A robot's left forearm is plain white, and we want a coloured, ribbed accent on its outer face. Positions are from the shoulder's axis: f forward, z up.

The face is flat and leans outward by 12° toward its lower edge. At f 40 it runs from z −14.6 to −35.4, at f 77 from −18.1 to −53.6, with 3 mm rounded edges. A raised wrist band begins at f 79.5. Two level holes, 3.1 mm across, go through the 2 mm wall at f 52, z −21.8 and f 69, z −41.3; the arm is hollow behind them.

People hold the robot by this arm, so expect 30 N of sideways push and no patience with sharp edges. 10,000 a year.

Three fins fan out with the forearm from f 40 to f 77. Each is about 4 mm wide at the elbow end and 7 to 8 mm near the wrist. They swell from 1.6 mm to 4.4 mm high and fall to 1.4 mm again, with rounded crests, so a hand slides along them. Each fin stops in an upright face, 1.6 mm high at the elbow and 1.4 mm near the wrist. Left square, its rim would be a sharp edge under the hand, so it is rounded by 0.4 mm. The fins' 0.63 mm corners near the wrist leave little room for more.

A 1 mm web joins them over 20 mm from f 41, so its own square end stands back between the rounded ones. That makes the accent a single ABS moulding to handle and place; beyond the web the fins run free.

The back is flat, for cement. Two 3 mm pegs, under the upper and lower fins, reach 2.6 mm in and through the wall. They set the position while the cement dries. Even without cement, 30 N over their 14 mm² is about 2 MPa of shear. But they are smooth and 0.1 mm loose, so only the cement keeps the plate from tipping or lifting off.

The model, in build123d:

```python
"""Left fin plate. Three swelling fins on a thin web, for the forearm's outer face.

x runs outward from the robot's middle; y runs back (f is -y) and z up from the shoulder's axis.
"""

import math
from build123d import *

X = Vector(1, 0, 0)
Y = Vector(0, 1, 0)
RIB_DRAFT = 0.6
ARM_FACE = 101
ARM_ROLL = 12
FIN_Y, FIN_HEIGHTS = (-40, -77), (1.6, 3.7, 4.4, 3.7, 1.4)
FINS = [((-18, -22.2), (-21.5, -29)), ((-23, -27), (-30.8, -39)), ((-27.8, -32), (-40.8, -48))]  # top and bottom of each, at both ends
FIN_PEGS = [(-52, -21.8), (-69, -41.3)]
FIN_ROUND = 0.4  # of the rims at the fins' ends; their corners near the wrist have a radius of only 0.63


def tan(degrees):
    return math.tan(math.radians(degrees))


def peg(start, way, length, d, draft=RIB_DRAFT):
    """A round post or cored hole, d across at its start, that widens along way by its draft."""
    plane = Plane(origin=start, z_dir=way)
    return Solid.make_cone(d / 2, d / 2 + length * tan(draft), length, plane) if draft else Solid.make_cylinder(d / 2, length, plane)


def left_or_right(left, side):
    with BuildPart() as piece:
        add(left)
        if side < 0:
            mirror(about=Plane.YZ, mode=Mode.REPLACE)
    return piece.part


def on_face(y, z, depth=0.0):
    """The point that lies so deep under the forearm's outer face."""
    return Vector(ARM_FACE - z * tan(ARM_ROLL) - depth, y, z)


def face_plane(depth):
    return Plane(origin=on_face(0, 0, depth), x_dir=Y, z_dir=X.rotate(Axis.Y, -ARM_ROLL))


side = 1

def fin(spans, heights, length=1.0):
    sections = []
    for k, height in enumerate(heights):
        share = length * k / (len(heights) - 1)
        y, top, bottom = (a + (b - a) * share for a, b in zip((FIN_Y[0], *spans[0]), (FIN_Y[1], *spans[1])))
        lean = 0.2 * height
        outline = Wire.make_polygon([on_face(y, top - 0.1, 0.5), on_face(y, bottom + 0.1, 0.5), on_face(y, bottom + 0.1 + lean, -height), on_face(y, top - 0.1 - lean, -height)])
        sections.append(outline.fillet_2d(0.45 * height, outline.vertices().sort_by_distance(on_face(y, (top + bottom) / 2, -50))[:2]))
    return Solid.make_loft(sections)

def rounded_fin(spans):
    """A fin with the rims of both ends rounded, all but the edge that lies under the forearm's face."""
    with BuildPart() as body:
        add(fin(spans, FIN_HEIGHTS))
        faces, out = body.faces().sort_by(Axis.Y), Axis((0, 0, 0), face_plane(0).z_dir)
        fillet([edge for end in (faces[0], faces[-1]) for edge in end.edges().sort_by(out)[1:]], FIN_ROUND)
    return body.part

with BuildPart() as plate:
    add([rounded_fin(spans) for spans in FINS])
    add(Pos(0, -1, 0) * fin([(FINS[0][k][0] - 2, FINS[2][k][1] + 2) for k in (0, 1)], (1, 1), 0.55))  # the web, set back from the rounded ends
    split(bisect_by=face_plane(0), keep=Keep.TOP)
    add([peg(on_face(y, z, 2.6), X, 3.6, 3, 0) for y, z in FIN_PEGS])

result = left_or_right(plate.part, side)
```
